Clamp a bought carbon propeller to its motor without the screw heads biting into the carbon. The hub is a flat slot shape, 72 × 26 mm and 7 mm thick, with four M3 screws at 45° on a 20 mm circle that pass through it into the motor. The blades begin 30 mm from the centre, and their crowns stand over 0.2 mm above the hub's upper face; the plate lies on that face on the upper rotors, and on the underside on the lower ones. The rotor turns at up to 6,000 rpm, lifts 64 N and sees 4.2 N·m at peak, and the yearly need is 400.

Four small screw heads would press on less than 20 mm² of carbon each. A 3 mm plate of 6061 under them spreads the clamping over the hub.

Peak torque at the 10 mm screw radius is 4.2 / (4 × 0.010) = 105 N per screw, which the clamped faces carry by friction.

The outline is a slot shape of 58 × 24 mm. It lies 1 mm inside the hub's long sides and ends 29 mm from the centre, 1 mm short of the blades. A plate 1 mm inside the hub all round would be 70 mm long: it would reach 5 mm over the blade roots and, on the upper rotors, bear on their crowns instead of lying flat on the hub. The plate has no holes to lighten it: two of 9 mm, 23 mm either side of the centre, would take off only 1 g and come within 1.5 mm of its ends. The shape is symmetrical, but the 3.4 mm screw holes let the plate sit 0.2 mm off centre, where its 10 g pull with 0.8 N at 6,000 rpm; so the rotor is balanced with its plate screwed on. The plate is flat with plain holes, so it is laser-cut, deburred and anodised.

The part in CadQuery (millimetres):

```python
"""Propeller plate."""

import cadquery as cq

CLEAR = {2.2: 2.5, 2.5: 2.9, 2.9: 3.3, 3: 3.4, 4: 4.5, 5: 5.5}

THICK_PLATE = 3
HUB = (72, 26, 7)
BLADE_START = 30  # from the centre; the blades' crowns stand above the hub, so the plate ends 1 mm short of them

plate = (
    cq.Workplane("XY")
    .slot2D(2 * (BLADE_START - 1), HUB[1] - 2)
    .extrude(THICK_PLATE)
)

PROP_SCREWS = cq.Workplane("XY").polarArray(10, 45, 360, 4).circle(CLEAR[3] / 2).extrude(THICK_PLATE)

result = plate.cut(PROP_SCREWS)
```
